Design the frame that surrounds an outdoor charging socket and carries its hinged flap. Datum: socket axis, y up, z forward; the frame seats at z 30 on a flat panel; mm.

- Socket nose: radius 28.8, flat 21.8 above the axis, front at z 32.5. M4 screws come from behind at (±30.5, ±30.5) and reach z 40; they clamp socket and housing. O-rings in the panel seal on the frame's back: one round each screw, out to 5.4 from its axis, and one round the nose, from radius 31 to 32.9.
- Flap: disc of radius 35.7 crossed by an upright strip 28.4 wide, front at z 47. Pin 4 × 40, knurled at one end, at y 40.5, z 40.5. Its ring seal lands at z 32.5, out to radius 34.8.
- The flap stops at 106° on two heels, x 9.2 to 14.2 each side. Shut, their flats run from (y 44.5, z 44.8) to (46, 46.3). They press with 650 N together.
- A closing spring on the pin needs an anchor for its 1.1 wire, 3.5 below the pin at x −7.9.
- A light ring of radius 54 surrounds everything.

Screws pull 180 N each. Rain must run out. 20,000 a year.

The heels' 650 N and the pressed-in pin ask for a stiff, strong plastic: glass-filled nylon, injection moulded.

Two horns, 49.8 in radius, rise beside the flap to z 47, with a 0.6 seam. Solid, they would sink and warp, so a core hollows them to 2.2 walls. They stay solid round the pin. The bore is blind at one end and the knurled pin is pressed home from the other.

Where the heels arrive at 106°, two lugs offer flats at the same angle. They overlap the heels by 4.7 each, over a length of 2.0: 650 / (2 × 4.7 × 2.0) = 35 MPa.

Between the horns lies a flat floor at z 32.5 for the seal. The horns' roots are rounded R1.1, and that radius begins just outside the free lip.

Brass inserts 8 long, in bosses inside the horns, take the screws, so none shows in front. A 1.7 hole anchors the spring. Two notches at the bottom, 3 × 1, drain only the lowest pocket of each horn. The screws' bosses, 10.2 across, block the hollow, which is 9.4 wide, and split each horn into three pockets. With these alone the upper two would hold water, and rain enters the top right one through the pin's open entry. So the back of each horn has two more drains. A groove 1 deep, between radii 6 and 8 from the upper screw's axis, passes the inner side of that boss and leads the top pocket into the middle one. A notch 3 × 1 goes through the outer wall just above the lower boss, at y −31 to −28, from 36.5 beside the socket axis outward. Both keep 0.6 from the screws' O-rings, and the groove keeps 2.2 from the nose's.

CAD program (build123d, mm):

```python
"""Collar."""

from math import radians, tan
from build123d import *

DRAFT = 1
PLAY = 0.2
FACE_Z = 30
INSERT_D = 5
INSERT_L = 8
M4_HOLE = 4.5
M4_BOSS = 9.5
COLLAR_R, COLLAR_FLAT, COLLAR_WALL = 49.8, 46, 2.2
COLLAR_Z, FLOOR_Z = FACE_Z + 17, FACE_Z + 2.5
KEYHOLE_R, STRIP_W, SEAM = 36, 29, 0.6
FLAP_T = 2.2
FLAP_OPEN = 106
HINGE_Y, HINGE_Z, PIN_D, PIN_L, PIN_ENTRY = 40.5, COLLAR_Z - 6.5, 4, 40, 4.5
KNUCKLE_W = 5
KNUCKLE_R = 4.6
HEEL = 1.5
WEEP_X, WEEP_W, WEEP_H = 19, 3, 1
SIDE_WEEP_X, SIDE_WEEP_Y = 36.5, -31
GROOVE_R = (6, 8)  # about the upper screws, between their O-rings and the nose's
WIRE = 1.1
COIL_R = 3.5
COIL_PITCH = 1.2
COILS = 13
COIL_ANGLE = 87
COIL_L = COIL_PITCH * (COILS + COIL_ANGLE / 360)
SOCKET_SCREWS = [(x, y) for x in (-30.5, 30.5) for y in (-30.5, 30.5)]
WELL_R = 25.9
WELL_FLAT = 18.9
NOSE_HOLE = 29.1
BASE = (Align.CENTER, Align.CENTER, Align.MIN)
CUT = Mode.SUBTRACT


def dee(radius, flat):
    """A circle with a flat at the top."""
    with BuildSketch() as plan:
        Circle(radius)
        split(bisect_by=Plane.XZ.offset(-flat))
    return plan.face()


def oblong(x0, y0, x1, y1, corner=0):
    with BuildSketch() as plan:
        with Locations(((x0 + x1) / 2, (y0 + y1) / 2)):
            Rectangle(x1 - x0, y1 - y0)
        if corner:
            fillet(plan.vertices(), corner)
    return plan.face()


def drafted(face, z0, z1, draft=DRAFT):
    """The face at z0, drawn to z1 and narrowing on the way (widening with a negative draft)."""
    face = face if face.normal_at().Z > 0 else -face
    solid = Solid.extrude(face, (0, 0, abs(z1 - z0)))
    if draft:
        sides = [f for f in solid.faces() if abs(f.normal_at().Z) < 0.5]
        solid = solid.draft(sides, Plane.XY, draft)
    return Pos(0, 0, z0) * (solid if z1 > z0 else solid.mirror(Plane.XY))


def post(d, z0, z1, draft=DRAFT, mode=Mode.ADD):
    """A boss or a cored hole at each current place: d across at z0, narrowing toward z1."""
    with Locations(Location((0, 0, z0), (0 if z1 > z0 else 180, 0, 0))):
        if draft:
            Cone(d / 2, d / 2 - abs(z1 - z0) * tan(radians(draft)), abs(z1 - z0), align=BASE, mode=mode)
        else:
            Cylinder(d / 2, abs(z1 - z0), align=BASE, mode=mode)


def edges_at(part, z):
    return part.edges().filter_by(Plane.XY).filter_by_position(Axis.Z, z - 0.01, z + 0.01)


def keyhole(grow, z0, z1, draft):
    """The flap's circle and strip, larger by grow at z0."""
    half = STRIP_W / 2 + grow
    with BuildPart() as shape:
        post(2 * (KEYHOLE_R + grow), z0, z1, draft)
        add(drafted(oblong(-half, -2 * COLLAR_R, half, 2 * COLLAR_R), z0, z1, draft))
    return shape.part


def collar_form(inset, bottom):
    """The collar's two horns, set in from the outside."""
    with BuildPart() as form:
        add(drafted(dee(COLLAR_R - inset, COLLAR_FLAT + PLAY - inset / 2), FACE_Z, COLLAR_Z - inset))
        add(keyhole(SEAM / 2 + inset, COLLAR_Z, bottom, DRAFT), mode=CUT)
    return form.part


def weep_notches():
    """They let water out of the horns' lowest pockets, below the lower bosses, and out of the middle ones, above them."""
    lowest = [oblong(x - WEEP_W / 2, -COLLAR_R, x + WEEP_W / 2, 8 - COLLAR_R) for x in (-WEEP_X, WEEP_X)]
    middle = [oblong(x0, SIDE_WEEP_Y, x1, SIDE_WEEP_Y + WEEP_W) for x0, x1 in ((-COLLAR_R, -SIDE_WEEP_X), (SIDE_WEEP_X, COLLAR_R))]
    return [drafted(notch, FACE_Z, FACE_Z + WEEP_H, 5) for notch in lowest + middle]


def boss_grooves():
    """They lead water from the top pockets to the middle ones, past the inner sides of the upper bosses."""
    with BuildPart() as grooves:
        with Locations(*[(x, y) for x, y in SOCKET_SCREWS if y > 0]):
            post(2 * GROOVE_R[1], FACE_Z, FACE_Z + WEEP_H, 5)
            post(2 * GROOVE_R[0], FACE_Z, FACE_Z + WEEP_H, -5, CUT)
        post(2 * (KEYHOLE_R + 4), FACE_Z, FACE_Z + WEEP_H, 0, Mode.INTERSECT)  # ends them in the hollow, short of the outer wall
    return grooves.part


def heel(opened=0):
    """The bevel behind each knuckle that stops the flap, from its inner to its outer edge, as (y, z)."""
    hinge, under = Vector(HINGE_Y, HINGE_Z), COLLAR_Z - FLAP_T
    return [hinge + (Vector(p) - hinge).rotate(Axis.Z, -opened) for p in ((COLLAR_FLAT - HEEL, under), (COLLAR_FLAT, under + HEEL))]


inner, outer = heel(FLAP_OPEN)
top, foot = (inner + (outer - inner) * ((z - inner.Y) / (outer.Y - inner.Y)) for z in (inner.Y - 0.1, FLOOR_Z))
with BuildPart() as hollow:
    add(collar_form(COLLAR_WALL, FACE_Z))
    with Locations(*SOCKET_SCREWS):
        post(M4_BOSS + 0.7, FACE_Z, COLLAR_Z, -DRAFT, CUT)
    fillet(hollow.edges() - edges_at(hollow, FACE_Z), COLLAR_WALL / 2)
    add(drafted(oblong(-PIN_L / 2 - 1.5, HINGE_Y - KNUCKLE_R, PIN_L / 2 + 1.5, COLLAR_R), HINGE_Z - KNUCKLE_R, COLLAR_Z, -DRAFT), mode=CUT)  # solid round the pin
with BuildPart() as collar:
    add(collar_form(0, FLOOR_Z))
    fillet(collar.edges().group_by(Axis.Z)[-1], 0.7)
    fillet([e for e in edges_at(collar, FLOOR_Z) if abs(e.center().X) > STRIP_W / 4], COLLAR_WALL / 2)  # the horns' roots, outside the seal's lip
    with BuildSketch(*[Plane.YZ.offset(x) for x in (-STRIP_W / 2 - 1, STRIP_W / 2 - KNUCKLE_W)]):  # the heels land flat on two lugs
        Polygon(tuple(foot)[:2], tuple(top)[:2], (HINGE_Y, top.Y), (HINGE_Y - 1, FLOOR_Z), align=None)
    extrude(amount=KNUCKLE_W + 1)
    add(hollow.part, mode=CUT)
    add(drafted(dee(NOSE_HOLE, WELL_FLAT + NOSE_HOLE - WELL_R), FACE_Z, FLOOR_Z, -DRAFT), mode=CUT)
    with Locations(*SOCKET_SCREWS):
        post(INSERT_D, FACE_Z, FACE_Z + INSERT_L, 0, CUT)
        post(M4_HOLE, FACE_Z + INSERT_L, COLLAR_Z - COLLAR_WALL, DRAFT, CUT)
    with Locations((-COIL_L / 2, HINGE_Y - COIL_R - 0.25)):  # takes the spring's leg
        post(WIRE + 0.6, FACE_Z, FLOOR_Z, 0, CUT)
    with Locations(Location((0, HINGE_Y, HINGE_Z), (0, 90, 0))):  # the pin is pressed home in a blind bore
        post(PIN_D, -PIN_L / 2, PIN_L / 2, 0, CUT)
        post(PIN_ENTRY, PIN_L / 2, COLLAR_R, 0, CUT)
    add(weep_notches(), mode=CUT)
    add(boss_grooves(), mode=CUT)

result = collar.part
```
